- Two identical members tie the side plates of a welded aluminium robot chassis together, one at the front and one at the rear.
- The plates' inner faces are 432 mm apart; the ends are welded to them.
- Datum: mid-length, top face. A cable anchor sits on the rear member with two M6 screws, 22 mm to either side. On the front member a cable clip uses one of the same positions.
- Worst load: the dead robot is hauled by its cable, 1,300 N level and square to the member, 22 mm above its top.
- Works flooded, in silty fresh water. Nuts must be reachable from below.
- 60 a year.

Hauling is the case that counts. Even with the ends taken as hinged, 1,300 N at mid-length gives 1,300 × 432 / 4 = 140 N m. A 30 mm square tube with 3 mm walls has a section modulus of 2,657 mm³, so it sees 53 MPa in bending. The pull acts 37 mm above its axis, and that twist adds under 6 MPa of shear. I take 6061-T6 because it keeps more strength beside a weld than 6063.

The tube is sawn square to 432 mm and drilled in a jig. Two 6.6 mm holes, 22 mm either side of the middle, take the M6 screws. Below each, the lower wall has a 16 mm hole, through which the nut goes up inside. The screw then clamps only the top wall and can't crush the tube. These holes lie near the neutral axis for a level pull, so they cost little strength.

The same holes vent the tube while its ends are welded shut, and drain it when the robot is lifted out.

CAD program (FreeCAD, mm):

```python
"""Cross tube, lying along x with z up. The origin is at mid-length on its axis, 15 mm below the top face."""

import FreeCAD as App
import Part
from FreeCAD import Vector

CLEAR = {3: 3.4, 4: 4.5, 5: 5.5, 6: 6.6, 8: 9, 10: 11, 12: 13.5}  # ISO 273 clearance holes
INNER_T = 216
TUBE, TUBE_WALL = 30, 3
ANCHOR_HOLE = 22
SOCKET_HOLE = 16


def box_section(w, h, length):
    outer = Part.makeBox(length, w, h, Vector(-length / 2, -w / 2, -h / 2))
    outer = outer.makeFillet(1, [e for e in outer.Edges if e.BoundBox.XLength > length / 2])
    wi, hi = w - 2 * TUBE_WALL, h - 2 * TUBE_WALL
    return outer.cut(Part.makeBox(length, wi, hi, Vector(-length / 2, -wi / 2, -hi / 2)))


tube = box_section(TUBE, TUBE, 2 * INNER_T)
for x in (-ANCHOR_HOLE, ANCHOR_HOLE):  # vents; on the rear tube they take the tether's anchor
    tube = tube.cut(Part.makeCylinder(CLEAR[6] / 2, 2 * TUBE, Vector(x, 0, -TUBE)))
    tube = tube.cut(Part.makeCylinder(SOCKET_HOLE / 2, TUBE, Vector(x, 0, -TUBE)))  # the nuts go inside, so that the tube isn't crushed

result = tube
Part.show(result)
```
